A roller table is driven by a long chain along the inner face of its side rail. This wheel turns the chain back at the far end.

- Chain: ISO 606 12B, pitch 19.05. Its two runs must lie parallel, 73.6 mm apart.
- The chain's middle plane is 15 mm from the rail's face.
- The wheel turns on a fixed 30 mm pin, on an oil-filled sintered bush of 30 x 38 x 30, which is pressed in. The rail and the pin's head, 30.5 mm apart, hold the bush endways and must not rub on the wheel.
- Chain pull: up to 4.9 kN in each run, on the infeed table whenever it feeds toward the machine and on the outfeed table when it reverses.
- Speed: about 23 rpm in either direction, with scale and dust about.
- Two tables to a machine make 120 a year.

Parallel runs 73.6 mm apart mean a pitch circle of that diameter, which is 12 teeth at 19.05 pitch. The root circle is about 61 mm, so the 38 mm bore still leaves more than 11 mm of metal under the teeth.

Both runs pull together, 9.8 kN on the bush. Over 30 x 30 mm that is 11 MPa, which an oil-filled bush can take at this slow speed.

The hub is 52 mm across and 28 long, 2 mm shorter than the bush. The bush stands out 1 mm at each end and does the rubbing. The teeth are 10 wide and central on the hub, which puts them in the chain's plane.

There is no keyway, since the wheel runs free. I turn it from C45 and mill the teeth. They are hardened against wear, and the bore is ground for the bush.

The part in FreeCAD (millimetres):

```python
"""Return sprocket. z = 0 is the hub's end toward the rail, 1 mm off the rail's face when the bush lies against it."""

import math
import FreeCAD as App
import Part
from FreeCAD import Vector

END_GAP = 1  # the hub ends this far short of the bush at each end
SEAT_ANGLE = 124  # ISO 606 roller seat
CHAIN_12B = (19.05, 12.07, 10, 16, 1.8, 11.68, 22.7)
TABLE_TEETH = (12, 23)
TABLE_HUB = (52, 56)
RETURN_BUSH = (38, 30, 30)
RETURN_SPROCKET = (CHAIN_12B, TABLE_TEETH[0], RETURN_BUSH[0], TABLE_HUB[0], RETURN_BUSH[2] - 2 * END_GAP, (RETURN_BUSH[2] + CHAIN_12B[2]) / 2 - END_GAP)


def polar(r, angle):
    return r * math.cos(math.radians(angle)), r * math.sin(math.radians(angle))


def half_section(outer, inner, start=0, edge=1):
    """Half of a turned piece. outer, inner: (diameter, z at which it ends), from start upward. Free corners are chamfered by edge."""
    def line(steps):
        ends = [start, *(z for _, z in steps)]
        return [Vector(d / 2, 0, z) for k, (d, _) in enumerate(steps) for z in ends[k:k + 2]]

    corners, points = line(outer) + line(inner)[::-1], []
    for a, b, c in zip(corners[-1:] + corners, corners, corners[1:] + corners[:1]):
        size = min(edge, 0.4 * (b - a).Length, 0.4 * (c - b).Length)
        free = size >= 0.3 and (b - a).cross(c - b).y < 0
        points += [b + (a - b).normalize() * size, b + (c - b).normalize() * size] if free else [b]
    return Part.Face(Part.makePolygon(points + points[:1]))


def pitch_radius(chain, teeth):
    return chain[0] / 2 / math.sin(math.pi / teeth)


def sprocket_tip(chain, teeth):
    return round(2 * pitch_radius(chain, teeth) + 0.6 * chain[1])


def tooth_gaps(chain, teeth, z):
    """One of them lies on +X."""
    r, seat = pitch_radius(chain, teeth), 0.505 * chain[1] + 0.1
    x, y = polar(seat, 180 - SEAT_ANGLE / 2)
    u, v = polar(chain[1], 90 - SEAT_ANGLE / 2)
    points = [Vector(r + x, -y, z), Vector(r + x + u, -y - v, z), Vector(r + x + u, y + v, z), Vector(r + x, y, z)]
    edges = [Part.LineSegment(a, b).toShape() for a, b in zip(points, points[1:])]
    edges.append(Part.Arc(points[3], Vector(r - seat, 0, z), points[0]).toShape())
    gap = Part.Face(Part.Wire(edges)).extrude(Vector(0, 0, chain[2]))
    return [gap.rotated(Vector(0, 0, 0), Vector(0, 0, 1), k * 360 / teeth) for k in range(teeth)]


def sprocket_blank(chain, teeth, bore, hub, length, rim):
    """The hub stands on z = 0; the teeth end at rim."""
    return half_section([(hub, rim - chain[2]), (sprocket_tip(chain, teeth), rim)] + [(hub, length)] * (length > rim), [(bore, length)])


def sprocket(chain, teeth, bore, hub, length, rim):
    blank = sprocket_blank(chain, teeth, bore, hub, length, rim)
    part = blank.revolve(Vector(0, 0, 0), Vector(0, 0, 1), 360)
    return part.cut(tooth_gaps(chain, teeth, rim - chain[2]))


result = sprocket(*RETURN_SPROCKET)
Part.show(result)
```
